At the end of each arm of a spraying drone, a rotor motor stands on a 50 mm tube and pulls upward with 300 N, with up to 12 N m of torque. What joins the two must not creep round the tube. Take the crossing of motor axis and tube axis as datum. The motor's foot has a 30 mm spigot and four M4 threads, 18 mm along and 35 mm across the tube. The tube has holes for M4 keying screws on both sides, 10 mm inboard and 5 mm outboard. On the rear arms, a spray nozzle's bracket straddles a 19 mm wide part below and shares three M4 cross screws, 34 mm inboard and 2 and 26 mm outboard, 33 mm down; its hose enters 16.2 mm inboard through a 16 mm bush. Other units begin 64 mm inboard and 37 mm outboard. The yearly need is 8,000.

Nearly everything here has the same section along the tube, so it is extruded in 6061 and sawn to 82 mm: a ring of 57 mm round a 50.05 mm bore, a flat 5 mm plate on top and a 19 mm wide foot below. The plate's underside is at 29 mm, just over the ring. Each pair of screws pulls it up with 150 N, some 16 mm outside the neck, which is only about 7 MPa.

It is extruded closed, but an extruded bore of this size strays by some tenths of a millimetre, too much for 0.05 mm of play on the tube. The die therefore leaves it at 49 mm, and it is bored to 50.05 mm while the ring is still whole, so that it comes out round. The foot is then slit by 2 mm. Three cross screws close the slit. Two 3 mm saw cuts in each flank part the ring into bands, so each screw grips its own length of tube even if the tube isn't quite straight.

Friction alone might creep under vibration. Four M4 threads in the flanks therefore take keying screws into the tube. A chamfer at the inboard end leads the tube in.

The model, in CadQuery:

```python
"""Motor mount."""

import cadquery as cq

TUBE_D = 50
MOUNT_U, MOUNT_D, MOUNT_TOP, MOUNT_W, MOUNT_T = (-46, 36), 57, 34, 82, 5
EAR_W, EAR_Z, EAR_SCREW_Z, EAR_SCREW_U, SLIT = 19, -38, -33, (-34, 2, 26), 2
MOUNT_SLOT_U, MOUNT_SLOT_W, MOUNT_KEY_U = (-27, 20), 3, (-10, 5)
HOSE_U, HOSE_WAY = -16.2, 16
MOTOR_SCREWS = (18, 35)
MOTOR_SPIGOT = 30
CLEAR = {2.5: 2.9, 3: 3.4, 4: 4.5, 5: 5.5, 6: 6.6}


def mount_body():
    """Extruded closed, and drawn with its bore finished; the slit is sawn."""
    under, length = MOUNT_TOP - MOUNT_T, MOUNT_U[1] - MOUNT_U[0]
    start = (MOUNT_U[0], 0, 0)
    web = cq.Workplane("YZ", origin=start).center(0, (under + 10) / 2).rect(2 * 19, under - 10).extrude(length)
    flange = (
        cq.Workplane("YZ", origin=start)
        .center(0, MOUNT_TOP - MOUNT_T / 2)
        .rect(MOUNT_W, MOUNT_T)
        .extrude(length)
        .union(web)
        .edges("|X")
        .edges(cq.selectors.BoxSelector((-50, -20, under - 1), (50, 20, under + 1)))
        .fillet(4)
        .edges("|X and (<Y or >Y)")
        .fillet(1)
    )
    ear = (
        cq.Workplane("YZ", origin=start)
        .center(0, (EAR_Z - 20) / 2)
        .rect(EAR_W, -20 - EAR_Z)
        .extrude(length)
        .edges("|X and <Z")
        .fillet(1)
    )
    bore = cq.Workplane("YZ", origin=start).circle(TUBE_D / 2 + 0.025).extrude(length)
    return cq.Workplane("YZ", origin=start).circle(MOUNT_D / 2).extrude(length).union(flange).union(ear).cut(bore)


SLOT_SAW_D, SLOT_SAW_V, MOUNT_LEAD = 50, 46, 0.8

mount = mount_body()
slit = (
    cq.Workplane("YZ", origin=(MOUNT_U[0], 0, 0))
    .center(0, (EAR_Z - 20) / 2)
    .rect(SLIT, -20 - EAR_Z)
    .extrude(MOUNT_U[1] - MOUNT_U[0])
)
mount = mount.cut(slit)

lead_r = TUBE_D / 2 + MOUNT_LEAD
lead = cq.Solid.makeCone(lead_r, lead_r - 2, 2, cq.Vector(MOUNT_U[0], 0, 0), cq.Vector(1, 0, 0))
mount = mount.cut(cq.Workplane(obj=lead))

for u in MOUNT_SLOT_U:  # relief slots, so that each ear screw draws its own band
    saw = (
        cq.Workplane("YZ", origin=(u - MOUNT_SLOT_W / 2, 0, 0))
        .pushPoints([(SLOT_SAW_V, 0), (-SLOT_SAW_V, 0)])
        .circle(SLOT_SAW_D / 2)
        .extrude(MOUNT_SLOT_W)
    )
    mount = mount.cut(saw)

motor_bolts = (
    cq.Workplane("XY", origin=(0, 0, MOUNT_TOP))
    .rarray(2 * MOTOR_SCREWS[0], 2 * MOTOR_SCREWS[1], 2, 2)
    .circle(CLEAR[4] / 2)
    .extrude(-MOUNT_T)
)
spigot = cq.Workplane("XY", origin=(0, 0, MOUNT_TOP)).circle(MOTOR_SPIGOT / 2).extrude(-15)
hose_way = cq.Workplane("XY", origin=(HOSE_U, 0, EAR_Z)).circle(HOSE_WAY / 2).extrude(16)
ear_screws = (
    cq.Workplane("XZ")
    .pushPoints([(u, EAR_SCREW_Z) for u in EAR_SCREW_U])
    .circle(CLEAR[4] / 2)
    .extrude(EAR_W / 2, both=True)
)
keys = (
    cq.Workplane("XZ")
    .pushPoints([(u, 0) for u in MOUNT_KEY_U])
    .circle(4 / 2)
    .extrude(MOUNT_D / 2, both=True)
)

result = mount.cut(motor_bolts).cut(spigot).cut(hose_way).cut(ear_screws).cut(keys)
```
